- Job: takes the moving end of an energy chain out from the side of a slide that runs up and down.
- Datum: the slide plate's side face, and the face of the chain's end bracket, which is square to it.
- Slide plate: 15 mm thick. Two M6 screws come through it towards this part, 7.5 mm above and below its axis, 10 mm in front of the bracket's face. They reach 11.4 mm out of the plate.
- Chain bracket: two M5 threads, 6 mm deep, 215 and 305 mm out from the plate, on the same axis height.
- Load: hanging chain, cables and hose pull down with about 100 N, midway between the two threads.
- A cover's inside face lies 31 mm in front of the bracket's face.
- 20 a year.

This is a cantilever with a light load that rides on a lifted slide, so I take aluminium: 6061-T6 flat bar, 30 x 20 mm, sawn to 330 mm, drilled in a jig and anodised.

The 30 mm side stands upright, along the pull. 100 N at 260 mm is 26 N m on 3,000 mm³, or 9 N/mm², and the bar sags 0.2 mm there. The 20 mm depth leaves 11 mm to the cover.

Two blind M6 threads in the end, 14 mm deep, take the screws through the slide plate. With the bar tilting on its lower edge, the upper screw sees about 1 kN.

Two 5.5 mm cross holes, 90 mm apart, carry the chain. M5 x 25 screws reach 5 mm into its 6 mm bracket. The bar runs 25 mm past the outer hole.

The model, in build123d:

```python
"""Chain bar. The slide plate's face is at x = 0 and the bar runs toward -x; y is up, and the chain bracket's face is at z = -10."""

from collections import namedtuple
from build123d import *

Guide = namedtuple("Guide", "width high waist pitch hole head sink top gap wide long steel bx by thread deep")
Holes = namedtuple("Holes", "points way d depth pitch blind head sink cone ream", defaults=(0, False, 0, 0, 0, False))
LEFT = (-1, 0, 0)
IN = (0, 0, -1)
PITCH = {3: 0.5, 4: 0.7, 5: 0.8, 6: 1, 8: 1.25, 10: 1.5, 12: 1.75, 20: 2.5}  # ISO 261
CLEARANCE = {3: 3.4, 4: 4.5, 5: 5.5, 6: 6.6, 8: 9, 10: 11, 12: 13.5}  # ISO 273
RUN_OUT = 3  # pitches of drilled hole under a blind thread


def pair(half, middle=0):
    return [middle - half, middle + half]


def grid(xs, ys, zs):
    xs, ys, zs = (v if isinstance(v, (list, tuple)) else [v] for v in (xs, ys, zs))
    return [(x, y, z) for x in xs for y in ys for z in zs]


def clear(m, points, way, depth):
    return Holes(points, way, CLEARANCE[m], depth)


def blind(m, points, way, depth):
    return Holes(points, way, m, depth, PITCH[m], True)


RAIL_20 = Guide(20, 17.5, 14.6, 60, 6, 9.5, 8.5, 30, 4.6, 44, 77.5, 50.5, 36, 32, 5, 7)
Y_FACE = 70
TROUGH_X = -160
Y_CHAIN_W = 140
CHAIN_SCREW_HALF = 45
SLIDE_T = 15
HEAD_AT = (Y_FACE + RAIL_20.top + SLIDE_T, 85, 440)
CHAIN_BAR = (30, 20)
CHAIN_BAR_L = HEAD_AT[0] - SLIDE_T - TROUGH_X + Y_CHAIN_W / 2
CHAIN_BAR_HOLES = [blind(6, grid(0, pair(7.5), 0), LEFT, 14), clear(5, grid(pair(CHAIN_SCREW_HALF, Y_CHAIN_W / 2 - CHAIN_BAR_L), 0, CHAIN_BAR[1] / 2), IN, CHAIN_BAR[1])]
CUT = Mode.SUBTRACT
SINKING = (Align.CENTER, Align.CENTER, Align.MAX)


def facing(point, way):
    return Plane(origin=point, z_dir=way).location


def slab(xs, ys, zs, mode=Mode.ADD):
    with Locations((min(xs), min(ys), min(zs))):
        Box(*(abs(b - a) for a, b in (xs, ys, zs)), align=Align.MIN, mode=mode)


def drill(*patterns):
    for holes in patterns:
        with Locations(*[facing(point, -Vector(holes.way)) for point in holes.points]):
            Cylinder(holes.d / 2, holes.depth, align=SINKING, mode=CUT)
            if holes.head:
                Cylinder(holes.head / 2, holes.sink, align=SINKING, mode=CUT)
            if holes.cone:
                Cone(holes.d / 2, holes.cone / 2, (holes.cone - holes.d) / 2, align=SINKING, mode=CUT)
            if holes.blind:
                Cylinder((holes.d - holes.pitch) / 2, holes.depth + RUN_OUT * holes.pitch, align=SINKING, mode=CUT)


with BuildPart() as bar:
    slab((-CHAIN_BAR_L, 0), pair(CHAIN_BAR[0] / 2), pair(CHAIN_BAR[1] / 2))
    drill(*CHAIN_BAR_HOLES)

result = bar.part
```
